An optical box that splits light into colours must be closed on top against dust and stray light, once, after it has been adjusted. In mm from the grating's axis, the box's outline has corners at (26,−100), (26,26), (−67,26), (−67,−76.8) and (−26.8,−100), rounded to 3. Its flat rim is at least 8 wide, with M3 threads at (21,−95), (21,21), (−62,21), (−62.5,−73) and (−26,−96.3). Cable clips will be stuck on top, and a deck passes 44 above the rim. A motor hangs from the deck to 10 above the rim, over the corner at (26,26), from x = 3 and y = −11 on, its socket from y = −16 on. A fan behind the box comes down to 2.5 above the rim, over the rear edge from x = −45 to −5 and, with its nuts and screw ends, from y = 18.5 on. The lid bears no other load. It is needed 600 times a year.

Only a flat plate is needed, so it is laser-cut from 1.5 mm aluminium sheet and black anodised, because its underside faces the light path. At this thickness it stays 1 mm below the fan.

The outline repeats the box's, rounded corners included. The lid therefore covers the rim's full width, and any light has to cross at least 8 mm of closed metal joint to get in. A turned-down edge would add bends round five sides, one of them aslant.

The five holes are 3.4, which gives the M3 screws 0.2 mm of play on each side for the scatter of the box's threads. The longest stretch between two screws is 116 mm, along the right side. Whether the joint stays dark there is to be tested; if it doesn't, a thin black tape on the rim is the simple cure.

The part in CadQuery (millimetres):

```python
"""Monochromator lid."""

from math import cos, radians, sin, tan
import cadquery as cq

M3_FREE = 3.4
SHEET = 1.5
FOCAL = 100
DEVIATION = 30
BOX_X = (-67, 26)
BOX_REAR = 26
EXIT_WAY = cq.Vector(-sin(radians(DEVIATION)), -cos(radians(DEVIATION)), 0)
LID_SCREWS = [(21, -95), (21, 21), (-62, 21), (-62.5, -73), (-26, -96.3)]


def box_plan():
    """The box from above: each slit has a wall square to its beam."""
    left, right = BOX_X
    points = [
        (right, -FOCAL),
        (right, BOX_REAR),
        (left, BOX_REAR),
        (left, (FOCAL - left * EXIT_WAY.x) / EXIT_WAY.y),
        (-FOCAL * tan(radians(DEVIATION / 2)), -FOCAL),
    ]
    return cq.Sketch().polygon(points + points[:1]).vertices().fillet(3)


lid = (
    cq.Workplane("XY")
    .placeSketch(box_plan())
    .extrude(SHEET)
    .faces(">Z")
    .workplane(origin=(0, 0, 0))
    .pushPoints(LID_SCREWS)
    .hole(M3_FREE)
)

result = lid
```
